A trigger pulse of up to 200 mA reaches a thyristor chip through this conductor. Datum: the chip's top face and axis, X towards the trigger pad.

- Pad at X = 6.1 mm, soldered. A metal disc 1.1 mm high surrounds it with a notch of 1.6 mm radius; keep 0.8 mm from it.
- Exit tube at X = 3.5 mm: 1.0 mm bore, 0.35 mm wall, from 8.8 to 22.8 mm up. It is lowered over the lead; its top 3.8 mm is then squeezed to 0.9 mm and welded gas-tight with the lead inside.
- A copper strap's fold, 1.8 mm in radius, is centred at X = 1 mm, 5.5 mm up; keep 1 mm away.
- Pad and tube move about 0.01 mm apart with heat; spare the pad.
- Make 50,000 a year.

The current is tiny, so flexibility and the final weld decide. Soft nickel solders at the pad and welds well inside the squeezed tube, where copper would draw the heat away.

Wire of 0.7 mm has 0.15 mm of play a side in the tube, enough to thread it and to let gas past. A headed foot, 1.4 mm across and 0.4 mm high, gives the solder some area and stays 0.9 mm from the disc.

Pad and tube are 2.6 mm out of line. Two opposite 45° bends of 1.5 mm radius cover that, and they also flex when the lid moves, which a straight wire would not. They begin 4.2 mm up and end below the tube's mouth, passing the strap with about 1.1 mm to spare.

The lead runs to the very top of the tube. There the squeeze flattens it to a 0.2 mm core between the two walls.

The model, in CadQuery:

```python
"""Gate lead. The origin is on the chip's top face at the centre of the pad, X = 6.1 from the chip's axis."""

from math import cos, radians, sin, tan
import cadquery as cq

STUD_L = 18
HEX_H = 5
COLLAR_H = 2
POCKET_H = 1.8
RING_T = 0.8
RIDGE_H = 0.3
CAP_H = 15.9
ANODE_DISC_T = 1.4
CHIP_T = 0.4
GATE_PAD_X = 6.1
GATE_X = 3.5
GATE_H = 7.8
PINCH_W, PINCH_TIP_W, PINCH_T, PINCH_L, PINCH_RAMP = 2.1, 2, 0.9, 3.8, 0.8
TAG_H = 2.8
GATE_WALL = 0.35
WIRE_D, WIRE_FOOT_D, WIRE_FOOT_H = 0.7, 1.4, 0.4
WIRE_RISE, WIRE_ANGLE, WIRE_R = 4.2, 45, 1.5  # relief bends
WIRE_SHIFT = GATE_PAD_X - GATE_X
Z_RING = STUD_L + HEX_H
Z_CAP = Z_RING + RING_T + RIDGE_H
Z_TOP = Z_CAP + CAP_H
Z_COLLAR = Z_RING + COLLAR_H
Z_POCKET = Z_COLLAR - POCKET_H
Z_CHIP = Z_POCKET + ANODE_DISC_T
Z_CHIP_TOP = Z_CHIP + CHIP_T
PINCH = (PINCH_L, TAG_H / 2, PINCH_W, PINCH_TIP_W, PINCH_T, PINCH_RAMP)


def flattened(d, bottom, top, end, skin=0):
    """A round stem whose end is squeezed flat across X; with a skin, what lies inside it."""
    length, belly, width, tip, thick, ramp = end
    neck = top - length
    widest = cq.Vector(width / 2 - skin, 0, top - belly)
    shoulder_end = cq.Vector(d / 2, 0, neck)
    side_end = cq.Vector(tip / 2 - skin, 0, top)
    shoulder = cq.Edge.makeTangentArc(widest, cq.Vector(0, 0, -1), shoulder_end)
    side = cq.Edge.makeTangentArc(widest, cq.Vector(0, 0, 1), side_end)
    rest = cq.Wire.makePolygon(
        [side_end, cq.Vector(0, 0, top), cq.Vector(0, 0, bottom), cq.Vector(d / 2, 0, bottom), shoulder_end]
    )
    profile = cq.Wire.assembleEdges([shoulder, side, *rest.Edges()])
    stem = cq.Workplane("XZ").add(profile).toPending().revolve(360, (0, 0, 0), (0, 1, 0))
    squeeze = (
        cq.Workplane("XZ")
        .moveTo(thick / 2 - skin, top)
        .lineTo(thick / 2 - skin, neck + ramp)
        .tangentArcPoint((d / 2 + 0.1, neck - skin), relative=False)
        .lineTo(width, neck - skin)
        .lineTo(width, top)
        .close()
        .extrude(width, both=True)
    )
    return stem.cut(squeeze).cut(squeeze.mirror("YZ"))


def gate_wire(top):
    """An upright wire on a headed foot; two opposite relief bends shift it under its tube."""
    angle = radians(WIRE_ANGLE)
    setback = WIRE_R * tan(angle / 2)
    bend_x, bend_z = WIRE_R * (1 - cos(angle)), WIRE_R * sin(angle)
    bends_top = WIRE_RISE + 2 * setback + WIRE_SHIFT / tan(angle)
    path = (
        cq.Workplane("XZ")
        .moveTo(0, 0)
        .lineTo(0, WIRE_RISE)
        .tangentArcPoint((-bend_x, bend_z))
        .lineTo(-WIRE_SHIFT + bend_x, bends_top - bend_z)
        .tangentArcPoint((-bend_x, bend_z))
        .lineTo(-WIRE_SHIFT, top)
    )
    wire = cq.Workplane("XY").circle(WIRE_D / 2).sweep(path)
    foot = cq.Workplane("XY").circle(WIRE_FOOT_D / 2).extrude(WIRE_FOOT_H)
    return wire.union(foot)


# Runs from the gate pad into the pinch of its tube
top = Z_TOP + GATE_H - Z_CHIP_TOP
round_top = top - PINCH_L - PINCH_RAMP
pinched = (
    flattened(WIRE_D, round_top, top, PINCH, GATE_WALL)
    .rotate((0, 0, 0), (0, 0, 1), 90)
    .translate((-WIRE_SHIFT, 0, 0))
)

result = gate_wire(round_top).union(pinched)
```
